A 5.9 kg hoist gearmotor is bolted to a plate at its front end only, and its tail hangs free. We want a support under the motor body, 180 mm behind that plate.

Measure from the top of the deck, straight below the motor's axis. The axis is 116 mm up. The motor body there is 80 mm square with 18 mm corner radii, so its flat underside is 76 mm up and 44 mm wide. The deck is 4 mm aluminium sheet with two M6 clearance holes, 10 mm either side of the centre line, and it can be reached from below.

The gearmotor's centre of mass lies about 115 mm behind the plate. The motor must lift out upward for service without anything being undone here. One per robot, 500 a year.

The load is small: 5.9 x 9.81 x 115/180 = 37 N. What counts is the height, because a block that is too tall would strain the gearbox flange.

A piece of 40 x 12 mm flat bar in 6061-T6, sawn to length and stood on end, does the job. The saw cut sets the only size that matters. At 40 mm it is just narrower than the 44 mm flat of the motor, so it bears on the flat and not on the corner radii.

The block is 75.5 mm tall, within 0.2 mm either way, which leaves 0.3 to 0.7 mm free under a motor at its nominal height. At the full 76 mm, a cut or a motor a few tenths of a millimetre off would lift the tail and strain the flange. Shim between block and deck takes up the gap measured under the bolted motor, and no more.

Two blind M6 threads, 14 mm deep and 20 mm apart, take screws from below the deck; two of them keep the block from turning. Nothing joins the block to the motor, which simply rests on it and lifts away.

CAD program (build123d, mm):

```python
"""Motor rest. Stands under the tail of the 80 mm motor"""

from collections import namedtuple
from functools import cache
from build123d import *

DECK_Z = 520
DECK_T = 4
HOIST_Z = 640
MOUNT_T = 12
PITCH = {3: 0.5, 4: 0.7, 5: 0.8, 6: 1, 8: 1.25, 16: 2}
CLEARANCE = {3: 3.4, 4: 4.5, 5: 5.5, 6: 6.6, 8: 9, 16: 17}
SUNK_HEAD = 2.24  # ISO 10642, times d
Z = Vector(0, 0, 1)
ON = (Align.CENTER, Align.CENTER, Align.MIN)
BOTH = (-1, 1)
Holes = namedtuple("Holes", "kind size points along depth")


def tap_drill(size, depth):
    """Diameter and depth of the hole that a blind thread is cut in."""
    return round(size - PITCH[size], 1), depth + 3 * PITCH[size]


def ream_drill(size, depth):
    """Diameter and depth of the hole that a dowel's blind seat is reamed in."""
    return size - 0.3, depth + 2


BLIND_DRILLS = {"blind": tap_drill, "dowel": ream_drill}


@cache
def hole_shape(kind, size, depth):
    d = CLEARANCE[size] if kind in ("clear", "sunk") else size
    mouth = [(SUNK_HEAD * size, 0), (d, (SUNK_HEAD * size - d) / 2)] if kind == "sunk" else [(d, 0)]
    floor = [(0, depth)]
    if kind in BLIND_DRILLS:
        core, deep = BLIND_DRILLS[kind](size, depth)
        floor = [(core, depth), (core, deep), (0, deep)]
    with BuildPart() as hole:
        turn([(0, 0), *mouth, (d, depth), *floor])
    return hole.part


def drill(*patterns):
    """Cuts patterns of holes into the part that is being built."""
    add([Plane(at, z_dir=holes.along) * hole_shape(holes.kind, holes.size, holes.depth) for holes in patterns for at in holes.points], mode=Mode.SUBTRACT)


def chamfered(profile):
    """The corners (r, z) of a turned profile, given as (diameter, z) or (diameter, z, chamfer)."""
    corners, points = [], [Vector(p[0] / 2, p[1]) for p in profile]
    for k, point in enumerate(points):
        ends = [point + (points[(k + step) % len(points)] - point).normalized() * profile[k][2] for step in BOTH] if len(profile[k]) > 2 else [point]
        corners += [(end.X, end.Y) for end in ends]
    return corners


def turn(profile):
    """Revolves a turned profile about z, into the part that is being built."""
    with BuildSketch(Plane.XZ) as section:
        Polygon(*chamfered(profile), align=None)
    revolve(section.sketch, Axis.Z)


REST_SCREW_X = (-10, 10)
REST_GAP = 0.5  # taken up by shim between block and deck, as measured under the bolted motor
AXIS_H = HOIST_Z - DECK_Z - DECK_T  # of motor and shafts above the deck
REST_HOLES = Holes("blind", 6, [(x, 0, 0) for x in REST_SCREW_X], Z, 14)

with BuildPart() as rest:
    Box(40, MOUNT_T, AXIS_H - 40 - REST_GAP, align=ON)  # sawn within 0.2 either way
    drill(REST_HOLES)

result = rest.part
```
